- Anchors a fixed gear pin in a moulded nylon plate inside a servo. Two per servo, 100,000 a year.
- Pin: hardened steel, 1.47 mm, pressed in square to the plate; it must not turn or creep. Its other end is held in a bush in the servo's cover, which takes the rest of the gears' side load.
- Plate: 1.4 mm thick at one place. At the other, the pin stands in the end of a round hood 6.2 mm across.
- A gear turns on the pin, its end face 0.4 mm above the plastic, and needs 0.1 mm of end play. It must not rub on the nylon.
- Side load from the pin at stall: up to about 60 N.
- Greased, sealed from water.

Pressed straight into the plate, the pin would load the nylon with 60 / (1.47 x 1.4) = 29 MPa and could work loose. A body of 3.5 mm brings that down to 12 MPa and still leaves 1.3 mm of plastic round it in the hood.

I turn it from brass C360 bar, which reams well and gives the gear a good face to run on. The body is as long as the plate is thick. It is knurled 0.04 oversize, so that it bites into the plastic, with a chamfer to start it.

The flange is 4.4 mm across and 0.3 thick. It stops the bush at the right depth and leaves the gear its 0.1 mm of play. The bore is reamed to 1.45, 0.02 under the pin, with a countersink on the flange side where the pin goes in.

The part in build123d (millimetres):

```python
"""Deck bush. Its pin is pressed in.

Drawn upside down: the origin is on the flange's face that meets the plastic, and the knurled body points up.
"""

from build123d import *

PIN_D = 1.47
LEAD_IN = 0.15
PRESS, KNURL_GRIP = 0.02, 0.04  # interference of a plain pin in a reamed hole, and of a knurled spigot or bush; knurls are drawn plain
BUSH_D, BUSH_L, FLANGE_D, FLANGE_T = 3.5, 1.4, 4.4, 0.3
UP = (Align.CENTER, Align.CENTER, Align.MIN)
DOWN = (Align.CENTER, Align.CENTER, Align.MAX)
bore = PIN_D - PRESS

with BuildPart() as bush:
    Cylinder((BUSH_D + KNURL_GRIP) / 2, BUSH_L, align=UP)
    chamfer(bush.edges().sort_by(Axis.Z)[-1], LEAD_IN)
    Cylinder(FLANGE_D / 2, FLANGE_T, align=DOWN)
    with Locations(Plane((0, 0, -FLANGE_T), z_dir=(0, 0, -1))):
        CounterSinkHole(bore / 2, bore / 2 + LEAD_IN, counter_sink_angle=90)

result = bush.part
```
